In the shoulder joint of a robot arm, this shaft joins a motor's magnet ring to a strain-wave reducer and a brake, while a 10 mm cable tube passes through it and turns separately. Measured from the rear face of the front ball bearing (both bearings are 15 × 24 × 5 mm), the magnet ring, of 34 mm bore, lies 4 to 20 mm behind and the rear bearing 22.5 to 27.5 mm behind; the brake's disc and an encoder hub lie between 31 and 49 mm behind, and the wave generator 29.5 to 38.5 mm ahead, all three with 14 mm bores and a flat 6.4 mm from the axis. A bush of 11 mm outside diameter sits in the rear end for the tube. Torque is 1.5 N m at most, at up to 1,610 rpm, with the reducer's thrust going to the rear bearing; we build 100 a year.

The cable tube governs this shaft. An 11 mm bore runs right through, 0.5 mm clear of the tube all round, and also takes the bush. Under the 14 mm ends that leaves a wall of 1.5 mm, and only 0.9 mm at the flats. Treated as a thin tube, the flatted section sees 1,500 / (2 × 122 × 0.9) = 7 MPa, so it is safe, but I choose C45 steel for its stiffness and its ground seats.

The shaft is turned and drilled, the flats are milled, and the bearing seats are ground to 15.01 mm for a light press. Between them a drum of almost 34 mm carries the magnet ring, which is bonded on against a 36 mm collar. Shoulders of 17.5 mm meet the bearings' inner rings; the rear one passes on the thrust. Ahead of the front seat the shaft drops to 14.6 mm, so that the bearing slides on freely until it reaches its seat.

The model, in build123d:

```python
"""Rotor shaft 25. z = 0 lies 22 mm ahead of the front bearing's rear face, and +z points ahead, toward the wave generator."""

from typing import NamedTuple
from build123d import *

class Size(NamedTuple):
    """One size of joint module. z = 0 is the seam between its two links, and the output faces +z."""

    spigot: float  # what the link slides over
    flange: float  # motor housing's flange and its bolt circle
    flange_pcd: float
    bore: float  # crossed-roller bearing, 8 wide and 16 larger outside
    spline: float  # circular spline: diameter, thickness, seat, bolt circle
    spline_t: float
    spline_z: float
    spline_pcd: float
    teeth: float  # flexspline: diameter, length, bolt circle
    cup: float
    cup_pcd: float
    stator: float  # frameless motor: outside, bore, length, magnet ring's bore
    stator_bore: float
    stator_l: float
    drum: float
    screw: float
    screws: int  # in each of the circles of cup, spline and flange
    lengths: tuple  # screws of cup, spline, flange, end shield and board
    ratio: int
    brake: float  # its length

    spline_front = property(lambda s: s.spline_z + s.spline_t)
    nose_z = property(lambda s: s.spline_front - s.cup)
    nose = property(lambda s: s.cup_pcd + 2 * s.screw + 2)
    stator_back = property(lambda s: STATOR_Z - s.stator_l)
    barrel = property(lambda s: s.stator + 4 * s.screw)
    barrel_pcd = property(lambda s: (s.stator + s.barrel) / 2)
    barrel_end = property(lambda s: s.stator_back - 2)
    shield_back = property(lambda s: s.barrel_end - SHIELD_T)
    rear_bearing = property(lambda s: s.shield_back + 2)
    brake_back = property(lambda s: s.shield_back - s.brake)
    board_z = property(lambda s: s.brake_back - BOARD_LIFT)
    lead_r = property(lambda s: max(20, s.stator_bore / 2 + 2))


WEB_BACK = -22
STATOR_Z = -23
SEAT_OVER = 0.01
JOURNAL = 15
JOURNAL_W = 5
SHAFT_END = 14
SHAFT_BORE = 11
SHAFT_FLAT = 6.4
SHIELD_T = 4.5
BOARD_LIFT = 6
SIZE_25 = Size(118, 113, 105, 80, 85, 10, 8, 75, 63.5, 24, 34, 76, 46, 22, 34, 4, 12, (10, 20, 14, 12, 30), 160, 17)


def half_section(*points):
    """Half section of a round piece on the XZ plane, from corners (diameter, z) or (diameter, z, chamfer)."""
    spots, outline = [Vector(p[0] / 2, p[1]) for p in points], []
    for k, point in enumerate(points):
        here, neighbours = spots[k], (spots[k - 1], spots[(k + 1) % len(spots)])
        outline += [here + (other - here).normalized() * point[2] for other in neighbours] if len(point) > 2 else [here]
    with BuildSketch(Plane.XZ) as section:
        with BuildLine():
            Polyline(*outline, close=True)
        make_face()
    return section.sketch


def shaft_flats(s):
    """From and to along z: the flats that drive the wave generator and the brake's disc."""
    return (s.spline_z - 0.5, s.spline_front - 1.5), (s.brake_back - 2.5, s.shield_back - 1)


s = SIZE_25

(generator, front), (back, _) = shaft_flats(s)
end, seat, collar = SHAFT_END - 0.03, JOURNAL + SEAT_OVER, STATOR_Z - 3
with BuildPart() as shaft:
    revolve(half_section((SHAFT_BORE, front, 0.3), (end, front, 0.3), (end, generator), (JOURNAL - 0.4, generator), (JOURNAL - 0.4, WEB_BACK + JOURNAL_W + 1.5),
                         (seat, WEB_BACK + JOURNAL_W + 0.5), (seat, WEB_BACK), (17.5, WEB_BACK), (17.5, collar + 1.5), (s.drum + 2, collar + 1.5), (s.drum + 2, collar),
                         (s.drum - 0.05, collar), (s.drum - 0.05, s.stator_back + 3, 0.3), (17.5, s.stator_back + 3), (17.5, s.rear_bearing + JOURNAL_W),
                         (seat, s.rear_bearing + JOURNAL_W), (seat, s.rear_bearing - 0.8, 0.3), (end, s.rear_bearing - 0.8), (end, back, 0.3), (SHAFT_BORE, back, 0.3)), Axis.Z)
    for z0, z1 in shaft_flats(s):
        with Locations((SHAFT_FLAT, 0, z0)):
            Box(2, SHAFT_END, z1 - z0, align=(Align.MIN, Align.CENTER, Align.MIN), mode=Mode.SUBTRACT)

result = shaft.part
```
